Design the wall that closes one side of the drone's frame and carries its camera. Two plates lie 48 mm apart; heights count from midway between them, distances from the frame's centre.

The wall spans two arm forks whose centre lines run 22.5° either side of the camera's direction. Their facing flanks are flat, 22 mm off those lines, and each has an M3 thread at mid-height, 225 mm out along its line. The flanks keep their full height only as far as 232 mm. In the middle, stay between 180 mm, where pillars stand, and 200 mm, where the plates end.

The camera weighs 55 g. Its back is 74 x 27 mm, with M3 threads 25 mm either side of centre and a thin three-core lead from the middle. Rain and hosing are normal. We need 200 a year.

A 55 g camera asks little strength, so the wall is 1 mm 5052 sheet, laser-cut, bent and anodised. It is 47.8 mm high, which leaves 0.1 mm at each plate.

The middle is flat, with its outer face 195 mm from the centre, under the plates' edge. The two ends turn outward and lie flat on the forks' flanks, each held by one M3 screw in a 3.4 mm hole. The wings stop at 231.5 mm, just before the flanks lose height.

The bends are rolled at a 20 mm radius. That still leaves about 85 mm of flat for the 74 mm camera, and flat metal under both screw heads.

A 12 mm hole passes the lead, with a 3.4 mm hole 25 mm to each side. The camera's own back covers all three.

The part in build123d (millimetres):

```python
"""Camera panel."""

import math
from build123d import *

LOBE_R = 231.5
PANEL_R, PANEL_T, PANEL_H, PANEL_BEND = 194, 1, 47.8, 20
CLEAR = {3: 3.4, 4: 4.5, 5: 5.5, 6: 6.6}
HINGE_R = 250
FORK_W = 44
PANEL_SCREW_X = -25
LAMP_AT = (-18, 6)  # across and up from the middle of its panel
AERIALS_AT = ((-10, 13), (-23, 10))
INLET_Y = 15
INLET_Z = 8
INLET_HOLE = 19
CAMERA_HOLES, CAMERA_WAY = [(-25, 0), (25, 0)], 12


def tan(degrees):
    return math.tan(math.radians(degrees))


def swung(x, y, degrees):
    c, s = math.cos(math.radians(degrees)), math.sin(math.radians(degrees))
    return x * c - y * s, x * s + y * c


def outline(points, plane=Plane.XY):
    """A face through corners (u, v) or (u, v, radius)."""
    if sum(a[0] * b[1] - a[1] * b[0] for a, b in zip(points, points[1:] + points[:1])) < 0:
        points = points[::-1]
    corners = []
    for before, here, after in zip(points[-1:] + points[:-1], points, points[1:] + points[:1]):
        p = Vector(here[:2])
        a, b = (Vector(before[:2]) - p).normalized(), (Vector(after[:2]) - p).normalized()
        radius, half = here[2] if len(here) > 2 else 0, math.radians(a.get_angle(b)) / 2
        reach = radius / math.tan(half)
        corners.append((p + a * reach, p + (a + b).normalized() * (radius / math.sin(half) - radius), p + b * reach) if radius else (p,))
    edges = []
    for corner, following in zip(corners, corners[1:] + corners[:1]):
        if len(corner) == 3:
            edges.append(Edge.make_three_point_arc(*corner))
        if (following[0] - corner[-1]).length > 1e-6:
            edges.append(Edge.make_line(corner[-1], following[0]))
    return plane * Face(Wire(edges))


def panel_line(inset):
    """Wing tip and corner of a side panel's face, inset outward from the one that lies on the forks; origin in the panel's middle."""
    x, y = swung(LOBE_R, -FORK_W / 2 - inset, 22.5)
    return (x - PANEL_R, y), (inset, y - (x - PANEL_R - inset) * tan(22.5))


def make_side_panel():
    (tip, corner), (outer_tip, outer_corner) = panel_line(0), panel_line(PANEL_T)
    half = [(*corner, PANEL_BEND + PANEL_T), tip, outer_tip, (*outer_corner, PANEL_BEND)]
    with BuildPart() as panel:
        extrude(outline(half + [(p[0], -p[1], *p[2:]) for p in half[::-1]]), PANEL_H / 2, both=True)
        for side in (-1, 1):
            with Locations(Pos(-PANEL_R, 0) * Rot(0, 0, side * 22.5) * Pos(HINGE_R + PANEL_SCREW_X, -side * FORK_W / 2) * Rot(90, 0, 0)):
                Hole(CLEAR[3] / 2, 2 * PANEL_T)
    return panel.part


PANEL_OPENINGS = {
    "lamp": [Pos(*LAMP_AT) * Circle(8.1)],
    "aerial": [Pos(*p) * Circle(3.2) for p in AERIALS_AT],
    "inlet": [Pos(side * INLET_Y, INLET_Z) * Circle(INLET_HOLE / 2) for side in (-1, 1)],
    "camera": [Circle(CAMERA_WAY / 2)] + [Pos(*p) * Circle(CLEAR[3] / 2) for p in CAMERA_HOLES],
}
kind = "camera"

with BuildPart() as panel:
    add(make_side_panel())
    with BuildSketch(Plane.YZ):
        add(PANEL_OPENINGS[kind])
    extrude(amount=PANEL_T, mode=Mode.SUBTRACT)

result = panel.part
```
